- Squeezes a slit hub onto a motor's plain shaft. It must hold 1.3 N m, three times the peak.
- Datum: front edge of the hub's clamping length, z = 0; y upward.
- Hub: Ø8.98, 8 long, slit 1 mm wide horizontally on both sides. A radial hole, 3.2 wide, lies on top at z = 4. Motor shaft inside: Ø6.35.
- Tightened by hand from above, through a 6.8 mm hole at z = 4, 7.2 to one side of the axis.
- When slack, it must neither slide off nor turn on the hub, and it must stay clear of the motor's shaft.
- Turns at 7,300 rpm in a chamber Ø42.
- 500 a year.

Grip comes from one M3 screw across a single 1 mm slit. At 1.5 N m it pulls 2.5 kN, and 2 x 0.15 x 2,500 N x 3.2 mm = 2.4 N m, well over 1.3.

- The screw lies 7.2 off the axis, straight under the access hole. It has 5 mm of thread in the lower half. 7075-T6 gives that thread strength at little inertia.
- The bore is 9 and the outside 23, which just encloses the floor of the screw's counterbore. The head's corner sweeps Ø25, well inside the chamber. The width is 8, the hub's clamping length.
- A hole reamed to 2.99 on top takes a 3 x 8 dowel, pressed in flush. It reaches 1 mm into the hub's hole, so the slits stay in line, and stops 0.3 mm short of the motor's shaft.
- It is turned, cross-drilled, tapped, reamed and slit, then anodised.

CAD program (CadQuery, mm):

```python
"""Collar."""

import cadquery as cq

EDGE = 0.3
PRESS = 0.01  # interference of the dowel
CLEARANCE = {3: 3.4, 4: 4.5, 5: 5.5}
COUNTERBORE = {3: 6, 5: 9}
DOWEL_D = 2
PIN_D = 3
REAMED = {DOWEL_D: DOWEL_D, PIN_D: PIN_D - PRESS}  # size: seat; the collar takes only the 3 mm dowel, whose seat is reamed under size
SPLIT_HUB_D = 9
SLIT_W = 1
COLLAR_D, COLLAR_W = 23, 8  # a dowel, pressed in flush, reaches 1 into the hub and keeps the slack collar in place, slit on slit
COLLAR_SCREW = 3
COLLAR_SCREW_X = 7.2
COLLAR_SCREW_SEAT = 4.5


collar = (
    cq.Workplane("XY")
    .circle(COLLAR_D / 2)
    .circle(SPLIT_HUB_D / 2)
    .extrude(COLLAR_W)
    .faces("<Z")
    .edges()
    .chamfer(EDGE)
)
collar = (
    collar.copyWorkplane(cq.Workplane("ZX", origin=(0, COLLAR_D / 2, COLLAR_W / 2)))
    .pushPoints([(0, COLLAR_SCREW_X)])
    .hole(COLLAR_SCREW)
    .pushPoints([(0, COLLAR_SCREW_X)])
    .cboreHole(CLEARANCE[COLLAR_SCREW], COUNTERBORE[COLLAR_SCREW], COLLAR_D / 2 - COLLAR_SCREW_SEAT, COLLAR_D / 2)
    .pushPoints([(0, 0)])
    .cskHole(REAMED[PIN_D], PIN_D + 2 * EDGE, 90, COLLAR_D / 2)
)
slit = cq.Workplane("XY").box(COLLAR_D, SLIT_W, COLLAR_W, centered=(False, True, False))

result = collar.cut(slit)
```
